Four posts carry the roof and hinged guards of a tablet press, and 240 are needed a year. Each stands on the deck and rises 410 mm to the roof; lintels 35 mm square are welded to its two inner faces at the top. Each post bears about 0.5 kN. A 200 N gas strut acts on each inner face, through a ball stud with 6 mm of M6 thread, 110 mm above the deck and 10 mm outward from the post's axis. The guards' rubber seals, 12 mm wide, press on the two outer faces, between the axis and 12 mm inward. Cables or oil lines climb inside three of the posts, from a 27 mm hole in the deck, 24 mm from the axis in both directions. The room is dusty and wiped down wet.

Stock square tube answers every point: flat outer faces for the seals, a hollow for the lines, and stiffness far beyond 0.5 kN. I take 100 x 100 x 6 mm in brushed 304, sawn to 410 mm.

The size comes from what goes inside and on it. The 88 mm hollow leaves room for the offset cable hole, and the seals land near the middle of a face, well away from the 9 mm corner radius.

The wall comes from the struts. Their studs have 6 mm of thread, so a 6 mm wall is tapped M6 directly and needs no nut inside.

The two threads mirror each other about the post's diagonal. The same piece therefore fits all four corners, simply turned.

The part in FreeCAD (millimetres):

```python
"""Corner post. Its +x and +y faces look outward."""

import FreeCAD as App
import Part
from FreeCAD import Vector

RIGHT = Vector(1, 0, 0)
REAR = Vector(0, 1, 0)
DECK_Z = 1100
EAVES_Z = 1510
SET_BACK = 20  # sill, posts and lintels behind the casing's face
POST = 100
POST_WALL = 6
POST_CORNER = 9
STRUT_FOOT = (60, 1210)


def window(u, v, radius, length):
    """A rounded rectangle between two values on each axis, raised to length."""
    block = Part.makeBox(u[1] - u[0], v[1] - v[0], length, Vector(u[0], v[0], 0))
    corners = [e for e in block.Edges if e.BoundBox.ZLength > length / 2]
    return block.makeFillet(radius, corners)


half, inner, stud = POST / 2, POST / 2 - POST_WALL, POST / 2 + SET_BACK - STRUT_FOOT[0]
post = window((-half, half), (-half, half), POST_CORNER, EAVES_Z - DECK_Z)
post = post.cut(window((-inner, inner), (-inner, inner), POST_CORNER - POST_WALL, EAVES_Z - DECK_Z))
# M6 for the struts' ball studs
post = post.cut(Part.makeCylinder(6 / 2, POST_WALL, Vector(-half, stud, STRUT_FOOT[1] - DECK_Z), RIGHT))
post = post.cut(Part.makeCylinder(6 / 2, POST_WALL, Vector(stud, -half, STRUT_FOOT[1] - DECK_Z), REAR))

result = post
Part.show(result)
```
